- Needed: 32 a year, eight per tunnelling shield.
- Each one fixes a support roller's cage to the inside of a steel drum of 1,660 mm bore radius. Radii below are from the drum's axis.
- The cage has flat cheeks 340 mm wide. It sits against this part's rear face and must come off towards the rear.
- The cage's two M24 bolts lie 125 mm to each side of the centreline, on a straight line that crosses it squarely at radius 1,600. They enter from the rear and reach 48 mm past the cheek.
- A turning ring of radius 1,430 passes inside during assembly.
- Load: 160 kN outward on the roller, whose middle is 76 mm behind the rear face.

Someone working from the rear can't easily hold a nut in front of this part, so the part itself is the nut. That sets the thickness: 60 mm of flame-cut mild steel takes the bolts' 48 mm, two diameters of thread, in plain through-tapped holes.

The outer edge is cut to the drum's curve with a 0.1 mm gap and welded. The sides match the 340 mm cheeks. The inner edge lies at 1,500, 70 mm clear of the passing ring and 100 mm inside the bolt line.

The roller's offset from the middle of the plate's thickness bends the plate: 160 kN × (76 + 30) mm = 17.0 kN m. Across the bolt holes, 292 × 60² / 6 gives 97 MPa, plus about 9 in compression. Mild steel this thick yields at about 215 MPa, twice that, so it carries the load.

CAD program (FreeCAD, mm):

```python
"""Roller seat."""

import math

import FreeCAD as App
import Part
from FreeCAD import Vector

GAP = 0.1  # fit-up gap of a curved seam; the fitter grinds flame-cut edges to it
DRUM_R = 1660
CHEEK_W = 340
CHEEK_BOLT = (1600, 125)
SEAT_IN, SEAT_T = 1500, 60


def against_drum(inner, width):
    """An outline from x = inner, trimmed to the drum's bore."""
    r = DRUM_R - GAP
    y = width / 2
    x = math.sqrt(r**2 - y**2)
    sides = Part.makePolygon([Vector(x, y, 0), Vector(inner, y, 0), Vector(inner, -y, 0), Vector(x, -y, 0)])
    bore = Part.Arc(Vector(x, -y, 0), Vector(r, 0, 0), Vector(x, y, 0)).toShape()
    return Part.Face(Part.Wire(sides.Edges + [bore]))


def holes(piece, d, points):
    """Through holes along z in the piece."""
    return piece.cut([Part.makeCylinder(d / 2, 3000, Vector(x, y, -1500)) for x, y in points])


CHEEK_BOLTS = [(CHEEK_BOLT[0], way * CHEEK_BOLT[1]) for way in (-1, 1)]

seat = against_drum(SEAT_IN, CHEEK_W).extrude(Vector(0, 0, SEAT_T))
seat = holes(seat, 24, CHEEK_BOLTS)

result = seat
Part.show(result)
```
